This panel closes the back of a feeding cell's cabinet and carries its electrics. The opening between the frame tubes is 620 mm wide and reaches from 110 to 698 mm above the floor. With x from the middle (positive to the right, seen from the front) and z from the floor, it meets:
a 120 mm fan inside at (170, 220), with M4 screws on a 105 mm square; an electrical panel of 7 kg, held by M5 screws at (±255, 395) and (±255, 655), its back 20 mm ahead of this panel's rear face; an M14 air inlet at (-270, 340); and an M16 socket at (-270, 250). The hall is dry, the fan needs an outlet, and 120 are made a year.

Seven kilograms on four points is about 17 N each, so 1.5 mm steel is enough once its upright edges are stitched to the frame. DC01 is cut by laser and stays flat; the frame stiffens it, so no folds are needed. The sheet measures 618 x 586 mm, about the middle of the opening. At the full 620 x 588 mm it would have no play, and in a welded frame that comes out a millimetre narrow, it wouldn't go in. The smaller outline leaves a gap of 1 mm on each side, which the stitches bridge at the uprights.

- **Electrical panel:** four drilled 7.1 mm holes take self-clinching standoffs. They give the 20 mm distance and need no nut behind.
- **Fan:** eight slots, 6 mm wide and 76 long, let out the air through about 36 cm². The 6 mm ribs between them keep the area in one piece. Four 4.5 mm holes take the fan's screws.
- **Connectors:** holes of 14.5 and 16.5 mm pass the two threads with 0.5 mm to spare.

All openings are made before the sheet is welded in and coated.

The model, in FreeCAD:

```python
"""Rear sheet, drawn flat: y is the height above the floor, the brief's z. The rear face lies on z = 0, and +z points into the cabinet."""

import FreeCAD as App
import Part
from FreeCAD import Vector

CLEAR = {3: 3.4, 4: 4.5, 5: 5.5, 6: 6.6, 8: 9, 12: 13.5}
STANDOFF_D = 7.1


def corners(dx, dy, about=(0, 0)):
    return [(about[0] + sx * dx, about[1] + sy * dy) for sx, sy in ((1, 1), (-1, 1), (-1, -1), (1, -1))]


def slots(width, travel, at):
    r, h = width / 2, travel / 2
    outline = Part.Wire([
        Part.LineSegment(Vector(-h, -r, 0), Vector(h, -r, 0)).toShape(),
        Part.Arc(Vector(h, -r, 0), Vector(h + r, 0, 0), Vector(h, r, 0)).toShape(),
        Part.LineSegment(Vector(h, r, 0), Vector(-h, r, 0)).toShape(),
        Part.Arc(Vector(-h, r, 0), Vector(-h - r, 0, 0), Vector(-h, -r, 0)).toShape(),
    ])
    slot = Part.Face(outline).extrude(Vector(0, 0, SKIN_T))
    return [slot.translated(Vector(x, y, 0)) for x, y in at]


def bore(d, at):
    return [Part.makeCylinder(d / 2, SKIN_T, Vector(x, y, 0)) for x, y in at]


DECK_Z = 750
WIDTH = 700
FRAME_Z = 70
DECK_T = 12
TUBE = 40
FRAME_TOP = DECK_Z - DECK_T
OPEN_X = WIDTH / 2 - TUBE
OPEN_Z = (FRAME_Z + TUBE, FRAME_TOP - TUBE)
SKIN_T = 1.5
SKIN_PLAY = 1  # on each side, for a welded frame that comes out narrow
STATION_SOCKET = 16
STATION_SOCKET_AT = (-270, 250)
AIR_INLET_AT = (-270, 340)
AIR_INLET_THREAD = 14
FAN_AT = (170, 220)
FAN_SCREWS = corners(52.5, 52.5, (170, 220))
FAN_SLOTS = [(FAN_AT[0], FAN_AT[1] + dz) for dz in range(-42, 43, 12)]
VENT_SLOT = (6, 70)
PANEL_STUDS = corners(255, 130, (0, 525))


def skin(half):
    x = half - SKIN_PLAY
    y0, y1 = OPEN_Z[0] + SKIN_PLAY, OPEN_Z[1] - SKIN_PLAY
    return Part.makeBox(2 * x, y1 - y0, SKIN_T, Vector(-x, y0, 0))


def make_rear_sheet():
    openings = slots(*VENT_SLOT, FAN_SLOTS)
    openings += bore(CLEAR[4], FAN_SCREWS)
    openings += bore(STANDOFF_D, PANEL_STUDS)
    openings += bore(AIR_INLET_THREAD + 0.5, [AIR_INLET_AT])
    openings += bore(STATION_SOCKET + 0.5, [STATION_SOCKET_AT])
    return skin(OPEN_X).cut(openings)


result = make_rear_sheet()
Part.show(result)
```
